Users of an air-driven rehabilitation glove shut single fingers off with small quarter-turn valves. Design the turning part.

Datum: the air passage's axis (along y) crosses the turning axis (z) at the origin.

- Rubber liner: z = -2.9 to 2.9 mm, bore 5.3 mm at z = 0, opening upward by 0.6° a side, with 2.8 mm ports.
- Barrel: top at z = 5.8 mm, bore 7.3 mm there. At its foot a lip of 4.6 mm bore ends at z = -6 mm, open below.
- Stop notch in the barrel's top: 126° wide, starting 18° clockwise of +y, 11.4 mm across, 2.2 mm deep.
- Turning takes about 35 N mm. Fingertip effort should stay under 4 N.
- Valves stand 16 mm apart in x. The next one has an 8 mm neck, and its handle sweeps above z = 9.4 mm.
- A cover behind the valve reaches z = 5.5 mm.
- The position must be visible; air is at -30 to +70 kPa.
- 150,000 a year.

A 23 mm handle turns 35 N mm with about 3 N at its end. Crosswise it reaches 11.5 mm, which just clears the neighbour's neck at 12 mm. It lies between z = 6.2 and 9.0 mm, over the barrel and cover and under the next handle. It points along the tube when open.

Acetal slides well on greased rubber and springs without cracking. It is injection moulded.

The stem is 5.6 mm at the passage, so it squeezes the liner by 0.15 mm a side, and has a 2.5 mm cross hole. Below the sealing land the stem is slimmer and split into four fingers, which snap through the lip and catch by 0.35 mm a side. The slim end also lets the land be drawn from an unsplit bore, so no parting line crosses the seal. A 36° lug in the 126° notch gives the quarter turn. A hollow from above keeps the hub from sinking.

CAD program (FreeCAD, mm):

```python
"""Valve plug."""

import math
import FreeCAD as App
import Part
from FreeCAD import Vector

GLUE = 0.1  # play a side in the barrel's lip and bore, and under the lug
SEAT_DRAFT = 0.6
PASSAGE = 2.5
BARREL_FOOT = -6
BARREL_TOP = 5.8
BARREL_RIM_D = 11.4
STEM_D, STEM_TAPER, LAND_L = 5.6, 0.6, 5.8  # the plug's land that seals, about its cross hole
LUG_H, LUG_ANGLE, SHOULDER_H = 2.2, 36, 1.5
LINER_ROOM = 0.8
CATCH = 0.35
CATCH_PLAY = 0.2
CATCH_SLOT = 1.2
CATCH_WALL = 0.9
LIP_BORE = 4.6
HANDLE_L, HANDLE_W, HANDLE_H, HUB_D, HANDLE_HOLE = 23, 3.2, 2.8, 8.6, 4
NECK_D = 8
NECK_H = 0.4
TALL_NECK_H = 3.6
DOWN = Vector(0, 0, -1)


def outline(corners):
    """A face in the XZ plane through corners (x, z)."""
    points = [Vector(x, 0, z) for x, z in corners]
    return Part.Face(Part.makePolygon(points + points[:1]))


STEM_END, LAND_Z, CATCH_Z = BARREL_FOOT - 1.9, -LAND_L / 2, BARREL_FOOT - CATCH_PLAY
WAIST_R = LIP_BORE / 2 - GLUE


def on_taper(z, more=0):
    """Radius and height on the plug's taper, or so much further out."""
    return STEM_D / 2 + more + z * math.tan(math.radians(STEM_TAPER)), z


def sector(start, angle, d, z):
    """A face of a sector at that height, counted from +y."""
    turns = [math.radians(start + angle * share) for share in (0, 0.5, 1)]
    corners = [Vector(-d / 2 * math.sin(turn), d / 2 * math.cos(turn), z) for turn in turns]
    centre = Vector(0, 0, z)
    return Part.Face(Part.Wire([
        Part.Arc(*corners).toShape(),
        Part.makeLine(corners[-1], centre),
        Part.makeLine(centre, corners[0]),
    ]))


def handle_profile(z, bend=3):
    """A slot along y with a round hub, its inner corners rounded by bend."""
    w, hub_r = HANDLE_W / 2, HUB_D / 2
    straight = HANDLE_L / 2 - w
    bend_x = w + bend
    bend_y = math.sqrt((hub_r + bend) ** 2 - bend_x ** 2)
    hub_x, hub_y = (c * hub_r / (hub_r + bend) for c in (bend_x, bend_y))
    half = math.atan2(bend_y, bend_x) / 2
    mid_x, mid_y = bend_x - bend * math.cos(half), bend_y - bend * math.sin(half)

    edges = []
    for s in (1, -1):  # each half runs counterclockwise from the hub over one end of the slot
        hub_start, hub_end = Vector(s * hub_x, -s * hub_y, z), Vector(s * hub_x, s * hub_y, z)
        foot, tip = Vector(s * w, s * bend_y, z), Vector(s * w, s * straight, z)
        far_tip, far_foot = Vector(-s * w, s * straight, z), Vector(-s * w, s * bend_y, z)
        far_hub = Vector(-s * hub_x, s * hub_y, z)
        edges += [
            Part.Arc(hub_start, Vector(s * hub_r, 0, z), hub_end).toShape(),
            Part.Arc(hub_end, Vector(s * mid_x, s * mid_y, z), foot).toShape(),
            Part.makeLine(foot, tip),
            Part.Arc(tip, Vector(0, s * HANDLE_L / 2, z), far_tip).toShape(),
            Part.makeLine(far_tip, far_foot),
            Part.Arc(far_foot, Vector(-s * mid_x, s * mid_y, z), far_hub).toShape(),
        ]
    return Part.Face(Part.Wire(edges))


def handle_hollow(neck_h):
    return Part.makeCone(HANDLE_HOLE / 2 - 0.3, HANDLE_HOLE / 2, BARREL_TOP + neck_h + HANDLE_H - PASSAGE, Vector(0, 0, PASSAGE))


def rectangle(length, width, z):
    x, y = length / 2, width / 2
    return Part.makePolygon([Vector(-x, -y, z), Vector(x, -y, z), Vector(x, y, z), Vector(-x, y, z), Vector(-x, -y, z)])


def catch_room():
    """It parts the stem's end into four springy fingers, below the land that seals."""
    room = Part.makeCone(WAIST_R - CATCH_WALL, WAIST_R - CATCH_WALL - 0.1, -PASSAGE - STEM_END, Vector(0, 0, STEM_END))
    draft = 2 * (LAND_Z - STEM_END) * math.tan(math.radians(SEAT_DRAFT))
    slots = [
        Part.makeLoft([rectangle(length, width, STEM_END), rectangle(length - draft, width - draft, LAND_Z)], True, True)
        for length, width in ((NECK_D, CATCH_SLOT), (CATCH_SLOT, NECK_D))
    ]
    return room.multiFuse(slots).removeSplitter()


neck_h = NECK_H

under, shoulder, catch = BARREL_TOP + neck_h, BARREL_TOP - SHOULDER_H, LIP_BORE / 2 + CATCH
lug_top = BARREL_TOP if neck_h == TALL_NECK_H else under  # the neighbours' handles pass a tall neck

handle = handle_profile(under).extrude(Vector(0, 0, HANDLE_H))
top_edges = [e for e in handle.Edges if e.BoundBox.ZMin > under + HANDLE_H - 0.01]
handle = handle.makeFillet(0.6, top_edges)

stem = outline([
    (0, STEM_END), (WAIST_R - 0.2, STEM_END), (catch, CATCH_Z - 0.4), (catch, CATCH_Z), (WAIST_R, CATCH_Z), (WAIST_R, LAND_Z - 1), on_taper(LAND_Z),
    on_taper(shoulder), on_taper(shoulder, LINER_ROOM - GLUE), on_taper(BARREL_TOP, LINER_ROOM - GLUE), (NECK_D / 2 - 0.05, BARREL_TOP), (NECK_D / 2, under), (0, under),
]).revolve(Vector(0, 0, 0), Vector(0, 0, 1), 360)

lug = sector(-LUG_ANGLE / 2, LUG_ANGLE, BARREL_RIM_D, lug_top).extrude(DOWN * (lug_top - BARREL_TOP + LUG_H - GLUE))
plug = handle.fuse(stem).removeSplitter().fuse(lug).removeSplitter()

plug = plug.cut(Part.makeCylinder(PASSAGE / 2, 2 * STEM_D, Vector(0, -STEM_D, 0), Vector(0, 1, 0)))
plug = plug.cut(handle_hollow(neck_h)).cut(catch_room())

result = plug.removeSplitter()
Part.show(result)
```
